- Job: carries the pivots of both jaws at the nose of a toy robot's claw.
- Datum: the midpoint between the two jaw pivots, at mid-thickness.
- Jaw pivots: upright pins, 4.8 mm across, 8 mm to the left and right of the datum. They turn in this part.
- Mounting: two upright pins, 4.8 mm across, 8 and 16 mm behind the datum. They come from below. The four pins' collars, beads and barbs need counterbores 6.2 mm wide and 0.8 mm deep.
- Jaw beams swing directly above and below, so the part has one 8 mm layer to itself.
- Load: up to 75 N, forward, on one pivot, when a child forces a jaw until the drive's clutch slips.
- Indoor, dry, no grease.
- 40,000 a year.

Four pins in one plane, two across and two behind, make a T. I put all of them on the 8 mm grid. The fifth hole, where bar and stem meet, stays free for the builder.

The part is 7.8 mm thick, which leaves 0.2 mm to the jaw beam on each side. Its arms are 7.4 mm wide with round ends. A pivot loaded with 75 N pulls 8 mm beside the stem and bends it at its first pin hole: 600 N mm on roughly 45 mm³, with hole and counterbores taken off, is 13 MPa, and the pull itself adds 4 MPa, which ABS bears.

It is injection moulded and parted at mid-thickness. The outside falls away by 0.6° to both faces, and each hole is cored from both sides, so a pin is guided tightest in the middle at 4.9 mm. Small blind cores, 1.4 mm wide and 3 mm deep, thin the webs between holes. In the inside corners only 1.4 mm would stand between two of them, so I leave them out there.

CAD program (FreeCAD, mm):

```python
"""T beam."""

import math
import FreeCAD as App
import Part
from FreeCAD import Vector

GRID = 8
HOLE = 4.9
SINK_D, SINK = 6.2, 0.8  # counterbore that takes a pin's collar or barb
WIDE, THICK = 7.4, 7.8  # section of a beam
HALF = THICK / 2
CORE_D, CORE_DEEP, CORE_OFF = 1.4, 3, 2.0  # small cores between the holes
DRAFT = 0.6
Z = Vector(0, 0, 1)

SIDE = WIDE / 2
LEAN = HALF * math.tan(math.radians(DRAFT))  # what the draft takes off each side


def prism(points, along):
    return Part.Face(Part.makePolygon(points + points[:1])).extrude(along)


def arm(reach, degrees):
    """Upper half of a round-ended arm, from the side of the crossing to its last hole."""
    bar = prism(
        [
            Vector(SIDE, -SIDE, 0),
            Vector(SIDE, SIDE, 0),
            Vector(SIDE, SIDE - LEAN, HALF),
            Vector(SIDE, LEAN - SIDE, HALF),
        ],
        Vector(reach - SIDE, 0, 0),
    )
    end = Vector(reach, 0, 0)
    tip = Part.makeCone(SIDE, SIDE - LEAN, HALF, end, Z, 180).rotated(end, Z, -90)
    return [piece.rotated(Vector(), Z, degrees) for piece in (bar, tip)]


def bores(d, centres, start, end):
    """Round cores from start down to end, where they are d across; they widen toward start by the draft."""
    deep = start - end
    wide = d / 2 + deep * math.tan(math.radians(DRAFT))
    return [Part.makeCone(d / 2, wide, deep, Vector(x, y, end), Z) for x, y in centres]


# The crossing, with its inside corners rounded by the draft
crossing = prism(
    [
        Vector(-SIDE, -SIDE, 0),
        Vector(SIDE, -SIDE, 0),
        Vector(SIDE, -SIDE, HALF),
        Vector(LEAN - SIDE, -SIDE, HALF),
    ],
    Vector(0, WIDE, 0),
)
for y, turn in ((SIDE, 180), (-SIDE, 90)):
    corner = Vector(SIDE, y, 0)
    crossing = crossing.cut(Part.makeCone(0, LEAN, HALF, corner, Z, 90).rotated(corner, Z, turn))

upper = crossing.multiFuse(arm(2 * GRID, 0) + arm(GRID, 90) + arm(GRID, -90)).removeSplitter()

# Holes for the kit's pins, along z and counterbored at both ends
holes = [(0, -GRID), (0, 0), (0, GRID), (GRID, 0), (2 * GRID, 0)]
# Small cores of a beam; those that would meet in an inside corner are left out
cores = [
    (-CORE_OFF, -GRID / 2),
    (-CORE_OFF, GRID / 2),
    (1.5 * GRID, CORE_OFF),
    (1.5 * GRID, -CORE_OFF),
]
upper = upper.cut(
    bores(HOLE, holes, HALF + 0.2, 0)
    + bores(SINK_D, holes, HALF + 0.3, HALF - SINK)
    + bores(CORE_D, cores, HALF + 0.2, HALF - CORE_DEEP)
)

# Both halves are alike and widest at the mould's parting
lower = upper.rotated(Vector(), Vector(1, 0, 0), 180)
result = upper.fuse(lower).removeSplitter()
Part.show(result)
```
